A cleaning robot's battery pack lies in a pocket that is open below and shut by a screwed cover. Stop the pack from rattling.

- Pocket roof: flat, 134 × 38 mm.
- Pack: 400 g, 134 mm long and 38 mm high, of round cells whose two top ridges run lengthwise, 9.4 mm to each side of the middle.
- With the cover on, 1.2 mm is left between pack and roof. Moulding and pack tolerances add to this or take from it.
- At one end, from 60.5 mm off the middle, the pack's lead goes up through a channel 15 mm wide. Keep it free.
- The part must stay in place when the pack is changed.
- Knocks from thresholds and bumps; warmth from charging.

One in each robot, 300,000 a year.

The gap varies from robot to robot, so the filler has to be soft. A foam sheet 2 mm thick, squeezed to 1.2 mm, still presses when the gap grows by a few tenths, and still gives when it shrinks.

The piece is 30 mm wide, so it covers both ridges of cells at 9.4 mm with some to spare. It is 110 mm long: its ends lie 55 mm from the middle, 5.5 mm short of the lead's channel. Being the same at both ends, it can't be fitted the wrong way round.

It is glued to the pocket's roof, so it stays there when the pack comes out. Corners of 3 mm radius lift less easily than sharp ones. Foam comes in sheets, and a steel-rule die cuts the outline in one stroke.

CAD program (build123d, mm):

```python
"""Battery pad."""

from build123d import *

DRAFT = 1
BATTERY_PAD = (110, 30, 2)


def pad(w, h, r, *at):
    """A rectangle with round corners, or a slot if they are as round as can be."""
    with BuildSketch() as sketch:
        with Locations(*(at or [(0, 0)])):
            if 2 * r >= min(w, h):
                SlotOverall(max(w, h), min(w, h), rotation=0 if w > h else 90)
            elif r:
                RectangleRounded(w, h, r)
            else:
                Rectangle(w, h)
    return sketch.sketch


def prisms(shape, z0, z1, angle=0, r=0):
    """Solids that have the shape at z0, and narrow toward z1 by the angle; there their edges have the radius r."""
    solids = []
    for face in shape.faces():
        solid = Solid.extrude(face, (0, 0, z1 - z0))
        if angle:
            solid = solid.draft([f for f in solid.faces() if abs(f.normal_at().Z) < 0.1], Plane.XY, angle if z1 > z0 else -angle)
        if r:
            solid = solid.fillet(r, solid.edges().group_by(Axis.Z)[-1 if z1 > z0 else 0])
        solids.append(Pos(0, 0, z0) * solid)
    return solids


def rise(shape, z0, z1, angle=DRAFT, mode=Mode.ADD, on=Plane.XY, r=0):
    """A drafted extrusion from its root at z0."""
    add([on * solid for solid in prisms(shape, z0, z1, angle, r)], mode=mode)


def plate(shape, z0, z1, on=Plane.XY):
    rise(shape, z0, z1, 0, on=on)


with BuildPart() as mat:
    plate(pad(*BATTERY_PAD[:2], 3), 0, BATTERY_PAD[2])

result = mat.part
```
